- Five cables run through a thin aluminium tube that turns with a robot's forearm. This part steadies the tube's rear end and keeps its edge off the cables.
- Tube: 20 mm outside, 17 inside, with a chamfered end. It turns up to 170 degrees each way at 50 rpm at most.
- Support: a fixed aluminium web 3 mm thick with a 26 mm bore. Datum is its rear face. The tube ends 2.5 mm behind it.
- In front of the web there is a recess 33 mm across. A rotating hollow shaft ends 3 mm ahead of the web's front face.
- Cables: a bundle 14.4 mm across, lightly greased, which twists and rubs at the exit.
- Load: only the cables' side pull.
- The tube is pushed in blind from the front.
- Needed: 300 a year.

Slow turning, light load and rubbing cables call for a plain plastic bearing. Acetal slides well on aluminium and turns cleanly from rod, and 300 a year doesn't pay for a mould.

The body is 26.08 mm across, so it presses 0.08 into the web's bore. A 30 mm flange, 1 mm thick, stops it against the web's front face and leaves 2 mm to the rotating shaft.

The tube runs in a bore turned to 20.2 mm. Pressing the bush in closes this by about 0.08 inside the web, so the tube keeps 0.06 mm of play all round there. Because it arrives blind, the bore opens to 24 mm in a funnel at the front. A shoulder lies 0.5 mm beyond the tube's end.

Behind the shoulder the hole narrows to 16.6 mm, less than the tube's 17, so the cables can't catch on the metal edge. The exit is rounded at 3.5 mm radius where they bend and twist.

The model, in CadQuery:

```python
"""Guard bush."""

import cadquery as cq

GUARD_D = 20
GUARD_MOUTH = 16.6
GUARD_BUSH, GUARD_WEB, BUSH_END = 26, 3, 8  # z = 0 is the web's rear face, and z runs rearward
MOUTH_RADIUS = 3.5

result = (
    cq.Workplane("XZ")
    .moveTo(12, -GUARD_WEB - 1)
    .lineTo(15, -GUARD_WEB - 1)
    .lineTo(15, -GUARD_WEB)
    .lineTo(GUARD_BUSH / 2 + 0.04, -GUARD_WEB)
    .lineTo(GUARD_BUSH / 2 + 0.04, BUSH_END - 0.5)
    .lineTo(GUARD_BUSH / 2 - 0.4, BUSH_END)
    .lineTo(GUARD_MOUTH / 2 + MOUTH_RADIUS, BUSH_END)
    .tangentArcPoint((GUARD_MOUTH / 2, BUSH_END - MOUTH_RADIUS), relative=False)
    .lineTo(GUARD_MOUTH / 2, 3)
    .lineTo(GUARD_D / 2 + 0.1, 3)
    .lineTo(GUARD_D / 2 + 0.1, -1)
    .close()
    .revolve(360, (0, 0, 0), (0, 1, 0))
)
```
